- Links a breaker's camshaft to its closing spring. Charging turns the crank and compresses the spring; on release the spring drives the shaft round.
- Shaft end: Ø24.99 with two flats 20 mm apart, 16 mm long.
- The spring rod's eye turns on a shoulder bolt with an M12 end. The bolt's axis lies 30 mm from the shaft's, square to the flats, which gives the 60 mm stroke.
- The rod pulls in a plane 10.5 mm outside the shaft's end face.
- Load: the spring pulls with up to 3 kN, and its peak torque is 66 N m. After each release the shaft swings back and forth before it settles.
- Room along the shaft: 17.5 mm, between a bearing boss and the eye.
- Indoor switchgear, 600 a year.

The torque reverses as the shaft settles, so the crank is driven by the shaft's flats and not by friction. Its hole is broached with 0.02 mm of clearance a side. At 66 N m the pressure at the edges of the flats is about 66,000 / 600 = 110 MPa, which C45 carries.

The crank is milled from flat bar, 16 mm thick, and zinc plated. That thickness uses the full length of the flats. It also gives a long seat against tipping, since the rod pulls 18.5 mm from the crank's middle plane: 3000 N × 18.5 mm = 56 N m.

The outline tapers from a 22 mm radius round the shaft to 15 mm round the bolt, with at least 9 mm of steel round either hole. The bolt screws straight into an M12 thread, so no nut is needed on the side of the bearing boss.

An M6 set screw opposite the throw presses on one flat. It takes up the play and keeps the crank on the shaft.

CAD program (build123d, mm):

```python
"""Closing crank."""

import math
from build123d import *

def polar(r, degrees, about=(0, 0)):
    return about[0] + r * math.cos(math.radians(degrees)), about[1] + r * math.sin(math.radians(degrees))


def heading(p, q):
    return math.degrees(math.atan2(q[1] - p[1], q[0] - p[0]))


RIGHT = (1, 0, 0)
BACK = (0, 1, 0)
FRONT = (0, -1, 0)
UP = (0, 0, 1)
SLIP = 0.02  # a side, between a hub and its shaft
JOURNAL_D = 25
JOURNAL_FLATS = 20
CLOSING_THROW = 30
CLOSING_CRANK_T = 16
LOW = (Align.CENTER, Align.CENTER, Align.MIN)


def arm(p, r, q, s):
    """Adds to the sketch a lever from a boss of radius r at p to one of radius s at q."""
    way, spread = heading(p, q), math.degrees(math.acos((r - s) / math.dist(p, q)))
    a, b, c, d = polar(r, way - spread, p), polar(s, way - spread, q), polar(s, way + spread, q), polar(r, way + spread, p)
    add(Face(Wire([Edge.make_line(a, b), Edge.make_three_point_arc(b, polar(s, way, q), c), Edge.make_line(c, d), Edge.make_three_point_arc(d, polar(-r, way, p), a)])))


def holes(points, d):
    with Locations(*points):
        Circle(d / 2, mode=Mode.SUBTRACT)


def flatted_hole(d, flats):
    """The hole for a shaft with two flats."""
    r, v = d / 2 + SLIP, flats / 2 + SLIP
    u = math.sqrt(r * r - v * v)
    add(Face(Wire([Edge.make_line((-u, -v), (u, -v)), Edge.make_three_point_arc((u, -v), (r, 0), (u, v)),
                   Edge.make_line((u, v), (-u, v)), Edge.make_three_point_arc((-u, v), (-r, 0), (-u, -v))])), mode=Mode.SUBTRACT)


def drill(points, way, d, depth, mode=Mode.SUBTRACT):
    with Locations(*[facing(p, way) for p in points]):
        Cylinder(d / 2, depth, align=LOW, mode=mode)


def facing(point, way):
    """A place whose z points that way."""
    return Location(Plane(origin=point, x_dir=RIGHT if way[0] == 0 else BACK if way[1] == 0 else UP, z_dir=way))


with BuildPart() as crank:
    with BuildSketch():
        arm((0, 0), 22, (0, CLOSING_THROW), 15)
        flatted_hole(JOURNAL_D, JOURNAL_FLATS)
        holes([(0, CLOSING_THROW)], 12)
    extrude(amount=CLOSING_CRANK_T)
    drill([(0, 0, CLOSING_CRANK_T / 2)], FRONT, 6, 22)

result = crank.part
```
